A dispensing needle purges old resin and acetone into a hopper let into the machine's table. Design the hopper's sloping front, floor and back as one piece; two flat side plates, 112 mm apart, are welded to it. The table's opening is 116 mm along x and 212 mm along y, and the needle comes down anywhere within 45 mm of its middle. A drain tube, 32 mm outside and 29 mm inside, is welded under the middle of the floor. Up to 250 mm of depth is free below the table. If the drain clogs, the hopper must still hold 1.5 L. 100 a year.

Resin has to slide to the drain and a blocked hopper has to hold 1.5 L. A strip of 1.2 mm DC01, laser-cut and bent twice, holds the 1.5 L and has no seam across the resin's way. Resin slides down its walls, but not across its floor, which is level.

The mouth is 208 mm long inside. The sloping sheet's outer face then still clears the 212 mm opening by about 0.9 mm at each end. The floor is 60 mm long, enough to weld the 32 mm tube with 13 mm of flat before and behind it.

At 140 mm deep the walls stand at 62 degrees. The floor's corners lie 49 mm from the edge of the drain hole, and resin leaves a film there. Acetone has to follow each purge of resin, and what it leaves must be wiped out before it sets. The volume is (208 + 60) / 2 × 140 × 112 = 2.1 L.

The strip is 112 mm wide, so the side plates close its cut edges. The drain hole is 29 mm, equal to the tube's bore, and leaves no step to catch resin. The bends have an inside radius of one sheet thickness.

CAD program (build123d, mm):

```python
"""Hopper trough."""

from build123d import *

RIGHT = (1, 0, 0)
BACK = (0, 1, 0)
UP = (0, 0, 1)
DOWN = (0, 0, -1)
CUT = Mode.SUBTRACT
STANDING = (Align.CENTER, Align.CENTER, Align.MIN)
T12 = 1.21
HOPPER_W = 112
HOPPER_L = 208
HOPPER_FLOOR = 60
HOPPER_DEEP = 140
SPOUT_D = 32


def aim(at, z, x=None):
    """A place at a point, with its own z along z."""
    return Location(Plane(at, x_dir=x, z_dir=z))


def boss(d, spots, way, length, mode=Mode.ADD):
    with Locations(*[aim(spot, way) for spot in spots]):
        Cylinder(d / 2, length, align=STANDING, mode=mode)


def holes(d, spots, way, depth):
    """Through or flat-bottomed holes; at a thread's diameter they are tapped."""
    boss(d, spots, way, depth, CUT)


def outline(*corners):
    """A sketch through corners (x, y) or (x, y, radius)."""
    with BuildSketch(mode=Mode.PRIVATE) as shape:
        Polygon(*[c[:2] for c in corners], align=None)
        for x, y, radius in (c for c in corners if len(c) == 3):
            fillet(shape.vertices().sort_by_distance((x, y, 0))[0], radius)
    return shape.sketch


def folded(t, radius, *corners):
    """The section of a bent sheet: one face runs through the corners, the metal lies to its left. A third number is that bend's own inside radius."""
    points = [Vector(*c[:2]) for c in corners]
    ways = [(b - a).normalized() for a, b in zip(points, points[1:])]
    near, far = [], []
    for k, (corner, p) in enumerate(zip(corners, points)):
        a, b = ways[max(k - 1, 0)], ways[min(k, len(ways) - 1)]
        q = p + Vector(-(a + b).Y, (a + b).X) * t / (1 + a.dot(b))
        r, turn = corner[2] if len(corner) == 3 else radius, a.cross(b).Z
        bent = abs(turn) > 1e-6
        near.append((p.X, p.Y, r + t * (turn > 0))[:2 + bent])
        far.append((q.X, q.Y, r + t * (turn < 0))[:2 + bent])
    return outline(*near, *far[::-1])


def prism(sketch, axis, start, end, mode=Mode.ADD):
    """Extrudes a sketch along an axis; it is drawn in (y, z), (x, z) or (x, y)."""
    plane, way = {"X": (Plane.YZ.offset(start), RIGHT), "Y": (Plane.XZ.offset(-start), BACK), "Z": (Plane.XY.offset(start), UP)}[axis]
    extrude(plane * sketch, amount=end - start, dir=way, mode=mode)


def hopper_line():
    return (HOPPER_L / 2, 0), (HOPPER_FLOOR / 2, -HOPPER_DEEP), (-HOPPER_FLOOR / 2, -HOPPER_DEEP), (-HOPPER_L / 2, 0)


with BuildPart() as trough:
    prism(folded(T12, T12, *hopper_line()), "X", -HOPPER_W / 2, HOPPER_W / 2)
    holes(SPOUT_D - 3, [(0, 0, -HOPPER_DEEP)], DOWN, T12)  # drain

result = trough.part
```
